- The moving plate of a vertical axis: carries a 20 kg head through 120 mm. All positions are with it raised.
- Datum: back face, centreline x 0, y 0 at the line of the body's pins.
- Rails on the back: 12 wide, 350 long, x ±62, M3 at 25.
- Nut bracket on the back: M4 at x ±28.5, y 206.5 and 216.5. The ball nut's flange, 38 wide, reaches 7 mm forward of the back face at y 195–202 and moves with the plate.
- Fixed screw supports, 40 wide, reach 6 mm forward of the back face at y 53–69 and 228–256. Above y 256 the housing reaches 15 mm forward, with its lower corners rounded to 6 mm. Allow 5 mm of overtravel.
- Four M5 screws behind it, with 8.5 mm heads, are put in and tightened through it, at x ±28.5, y ±30.
- Head on the lower end: four M5 at 30 pitch, 4 mm pins 60 apart.
- Peak thrust 1,070 N.
- Yearly need: 20.

All three axes have to move this plate, so mass matters. It is milled from 6061-T6, 164 × 360 × 18 mm. Pockets 7 mm deep between 4.5 mm ribs lighten the front and leave 11 mm.

Each rail lies in a seat 1.5 mm deep, against the seat's right-hand shoulder as seen from the front. The seat is 13 mm wide, so the 12 mm rail can be pushed over to it.

A 46 mm wide relief in the back, 7.5 mm deep, clears the screw supports by 1.5 mm and the ball nut's flange by 0.5 mm. Where it crosses the front pockets, a 3.5 mm skin remains. At the top a 43 mm notch clears the housing by 1.5 mm on each side. It starts at y 251, which allows the 5 mm of overtravel.

The head's threads and pin holes lie in the middle of the 11 mm lower edge, so an M5 has 3 mm of metal on both sides. Four 9.5 mm holes give access to the screws behind. Three more M5 threads run along the left edge.

CAD program (CadQuery, mm):

```python
"""Z slide, seen from the front: x to the right, y up, z forward. The back face is at z 26, the front at z 44."""

import cadquery as cq

PITCH = {3: 0.5, 4: 0.7, 5: 0.8, 6: 1, 8: 1.25, 10: 1.5}
TAP_DRILL = {3: 2.5, 4: 3.3, 5: 4.2, 6: 5, 8: 6.8, 10: 8.5}
DOWEL_SLIP = 0.02
RAIL_12 = dict(width=12, pitch=25, end=12.5, head=6)
Z_W = 164
Z_TOP = 276
Z_SLIDE_BOTTOM = -84
Z_BODY_T = 25
Z_SLIDE_T = 18
Z_GAP = 1
Z_RAILS = 124
Z_RAIL_L = 350
Z_RAIL_SINK, Z_RAIL_GROOVE = 1.5, 13  # each rail lies against the right-hand shoulder of its seat
Z_MOUNT = (57, 60)
SLIDE_BACK = Z_BODY_T + Z_GAP
SLIDE_FRONT, Z_RAIL_SEAT = SLIDE_BACK + Z_SLIDE_T, SLIDE_BACK + Z_RAIL_SINK
POCKET_DEPTH, POCKET_X, POCKET_R, RIBS, RIB_Y, RIB_PITCH, RIB_T = 7, (-52, 58), 3.5, 5, -47, 60, 4.5
GROOVE_RIGHT, GROOVE_LEFT, STRIP_TOP, STRIP_BOSS, TOP_BOSS = (65, 78, 249), (-78, -62), 163, (-50, 157, 10), (-48, 253, 4.5)
COLLAR_BOSS_X = 15
COLLAR_BOSS_R = 4
NOTCH_R = 8
TOOL_HOLE_X, TOOL_HOLE_YS, ACCESS_D = -69, (9, 79, 140), 9.5
TOOL_PITCH, TOOL_DOWELS, TOOL_Z = 30, 60, (SLIDE_BACK + SLIDE_FRONT - POCKET_DEPTH) / 2  # four M5 and two 4.02 mm pin holes in the slide's lower end take the head
RELIEF_W = 46
RELIEF_END = 45
RELIEF_FLOOR = 33.5
FRAME = 40
HOUSING_Z = 256
TAIL_H = 28
NUT_L = 20
STOP_RING = (20, 11, 6)
NUT_BLOCK = (68, 19)
NUT_BLOCK_HOLES = (57, 10)
RING_SQUEEZE = 5  # at either end of the stroke no metal meets until the stop ring has given so much
NOTCH_W = FRAME + 3
NOTCH_Y = HOUSING_Z - RING_SQUEEZE
NUT_TOP = HOUSING_Z - TAIL_H - STOP_RING[2]
NUT_SEAT = NUT_TOP - NUT_L


def row(count, pitch, middle=0):
    return [middle + pitch * (k - (count - 1) / 2) for k in range(count)]


def drilled(body, plane, points, d, depth):
    return body.copyWorkplane(plane).pushPoints(points).hole(d, depth)


def tapped(body, plane, points, size, depth):
    """A blind thread, drilled three pitches deeper."""
    return body.copyWorkplane(plane).pushPoints(points).cboreHole(TAP_DRILL[size], size, depth, depth + 3 * PITCH[size])


def box(xs, ys, zs, radius=0):
    block = cq.Workplane("XY").box(xs[1] - xs[0], ys[1] - ys[0], zs[1] - zs[0], centered=False).translate((xs[0], ys[0], zs[0]))
    return block.edges("|Z").fillet(radius) if radius else block


def span(width, middle=0):
    return middle - width / 2, middle + width / 2


def rail_holes(rail, length):
    return [rail["end"] + k * rail["pitch"] - length / 2 for k in range(int((length - rail["end"] - rail["head"]) // rail["pitch"]) + 1)]


def slide_pockets():
    """The corners of the six pockets between the ribs of the slide's face."""
    (left, right), rim, wide = POCKET_X, Z_TOP - RIB_T, GROOVE_LEFT[1] + RIB_T
    ribs = [span(RIB_T, RIB_Y + k * RIB_PITCH) for k in range(RIBS)]
    bays = list(zip([Z_SLIDE_BOTTOM - 20] + [high for _, high in ribs], [low for low, _ in ribs]))
    (low, high), top, step = bays.pop(), ribs[-1][1], STRIP_BOSS[1]
    over = GROOVE_RIGHT[2] + RIB_T
    return [*[[(left, a), (right, a), (right, b), (left, b)] for a, b in bays],
            [(left, low), (right, low), (right, high), (wide, high), (wide, step), (left, step)],
            [(wide, top), (right, top), (right, over), (GROOVE_RIGHT[1], over), (GROOVE_RIGHT[1], rim), (wide, rim)]]


*lower_pockets, top_pocket = slide_pockets()
collar_y = NOTCH_Y - RIB_T

face = (
    cq.Sketch()
    .polygon([*top_pocket, top_pocket[0]])
    # the collar round the notch
    .push([(0, Z_TOP)])
    .rect(NOTCH_W + 2 * RIB_T, 2 * (Z_TOP - collar_y), mode="s")
    .reset()
    .vertices()
    .filter(lambda v: abs(v.Center().y - collar_y) < 0.1)
    .fillet(NOTCH_R + RIB_T)
    .reset()
)
for corners in lower_pockets:
    face = face.polygon([*corners, corners[0]])
face = (
    face
    .push([STRIP_BOSS[:2]])
    .circle(STRIP_BOSS[2], mode="s")
    .push([(x, collar_y) for x in span(2 * COLLAR_BOSS_X)])
    .circle(COLLAR_BOSS_R, mode="s")
    .push([((GROOVE_RIGHT[0] + GROOVE_RIGHT[1]) / 2, (Z_SLIDE_BOTTOM + RIB_T + GROOVE_RIGHT[2]) / 2)])
    .rect(GROOVE_RIGHT[1] - GROOVE_RIGHT[0], GROOVE_RIGHT[2] - Z_SLIDE_BOTTOM - RIB_T)
    .push([((GROOVE_LEFT[0] + GROOVE_LEFT[1]) / 2, (STRIP_TOP + Z_TOP - RIB_T) / 2)])
    .rect(GROOVE_LEFT[1] - GROOVE_LEFT[0], Z_TOP - RIB_T - STRIP_TOP)
    .reset()
    .clean()
    # every corner but the two where the collar's rounding runs into its sides
    .vertices()
    .filter(lambda v: abs(v.Center().y - (NOTCH_Y + NOTCH_R)) > 0.1)
    .fillet(POCKET_R)
    .reset()
    .push([TOP_BOSS[:2]])
    .circle(TOP_BOSS[2], mode="s")
    .reset()
)

front = cq.Workplane("XY", origin=(0, 0, SLIDE_FRONT))
lower_end = cq.Workplane("XZ", origin=(0, Z_SLIDE_BOTTOM, 0))
# seen from behind: the first coordinate is y, the second x
back = cq.Workplane("YX", origin=(0, 0, SLIDE_BACK))
rail_seat = cq.Workplane("YX", origin=(0, 0, Z_RAIL_SEAT))

slide = box(span(Z_W), (Z_SLIDE_BOTTOM, Z_TOP), (SLIDE_BACK, SLIDE_FRONT))
slide = slide.cut(front.placeSketch(face).extrude(-POCKET_DEPTH))
slide = slide.cut(box(span(NOTCH_W), (NOTCH_Y, Z_TOP + 20), (SLIDE_BACK, SLIDE_FRONT), radius=NOTCH_R))
for x in span(Z_RAILS, (RAIL_12["width"] - Z_RAIL_GROOVE) / 2):
    slide = slide.cut(box(span(Z_RAIL_GROOVE, x), (Z_SLIDE_BOTTOM, Z_TOP), (SLIDE_BACK, Z_RAIL_SEAT)))
slide = slide.cut(box(span(RELIEF_W), (RELIEF_END, Z_TOP + 20), (SLIDE_BACK, RELIEF_FLOOR), radius=6.5))

slide = drilled(slide, front, [(x, y) for x in span(Z_MOUNT[0]) for y in span(Z_MOUNT[1])], ACCESS_D, Z_SLIDE_T)
slide = tapped(slide, front, [(TOOL_HOLE_X, y) for y in TOOL_HOLE_YS], 5, 10)
slide = tapped(slide, lower_end, [(x, TOOL_Z) for x in row(4, TOOL_PITCH)], 5, 12)
slide = drilled(slide, lower_end, [(x, TOOL_Z) for x in span(TOOL_DOWELS)], 4 + DOWEL_SLIP, 9)
slide = tapped(slide, rail_seat, [((Z_TOP + Z_SLIDE_BOTTOM) / 2 + y, x) for x in span(Z_RAILS) for y in rail_holes(RAIL_12, Z_RAIL_L)], 3, 6)
slide = tapped(slide, back, [(y, x) for x in span(NUT_BLOCK_HOLES[0]) for y in span(NUT_BLOCK_HOLES[1], NUT_SEAT + NUT_BLOCK[1] / 2)], 4, 7)

result = slide
```
